Each check valve in a petrol pump has a rubber disc that lifts off a sheet steel seat. This part guides the disc, stops it and holds its spring. Datum: the seat's sealing face; heights are on the disc's side.

- Seat: 0.76 mm thick with a 3 mm hole. The part is fixed in it for good, without heat.
- Disc: 1.5 mm thick, with a 4 mm hole. It must slide freely, lift 2.5 mm and stop there.
- Spring: 5.8 mm inside, 6.6 mm outside. It stands on the disc and must be 5.8 mm long with the valve shut. It presses with only 0.3 N.
- A moving plate comes down to 10.7 mm height.
- Petrol with some water, -40 to 120 °C, up to 3,000 openings a minute.
- Two per pump, so 60,000 a year.

Everything here lies on one axis, so a stepped pin does it. A 2.9 mm tail goes through the seat and is riveted behind it, to a head 4.6 mm across.

Next comes a 3.7 mm guide, which leaves the disc 0.15 mm a side. It is 4 mm long, the disc's 1.5 mm plus 2.5 mm of lift. There the stem steps up to 5.2 mm, which the disc's 4 mm hole can't pass, so the lift ends on a solid shoulder and not on the spring.

The spring slides over this shoulder and rests under an 8.5 mm head at 7.3 mm height, which gives it the 5.8 mm it needs. The head is 1.5 mm thick and ends at 8.8 mm, 1.9 mm below the plate.

I cold head it in brass C260. It rivets softly without bending the thin seat, and needs no plating in wet petrol.

The part in CadQuery (millimetres):

```python
"""Valve stem."""

import cadquery as cq

SEAT_T = 0.76
SEAT_HOLE = 3
DISC_T = 1.5
DISC_HOLE = 4
LIFT = 2.5
STEM_TAIL, STEM_D, STEM_STOP, STEM_HEAD, STEM_L = SEAT_HOLE - 0.1, DISC_HOLE - 0.3, 5.2, 8.5, 7.3
STEM = [(STEM_TAIL / 2, -SEAT_T), (STEM_TAIL / 2, 0), (STEM_D / 2, 0), (STEM_D / 2, DISC_T + LIFT), (STEM_STOP / 2, DISC_T + LIFT),
        (STEM_STOP / 2, STEM_L), (STEM_HEAD / 2, STEM_L), (STEM_HEAD / 2, STEM_L + 1.5), (0, STEM_L + 1.5)]


def rivet_head(z, d, height):
    """From the axis round to the face at z; a negative height hangs below it."""
    return [(0, z + height), (d / 2, z + height), (d / 2, z)]


outline = rivet_head(-SEAT_T, 1.6 * STEM_TAIL, -1) + STEM

result = (
    cq.Workplane("XZ")
    .polyline(outline)
    .close()
    .revolve(360, (0, 0, 0), (0, 1, 0))
    .faces("<Z")
    .edges()
    .fillet(0.8)
)
```
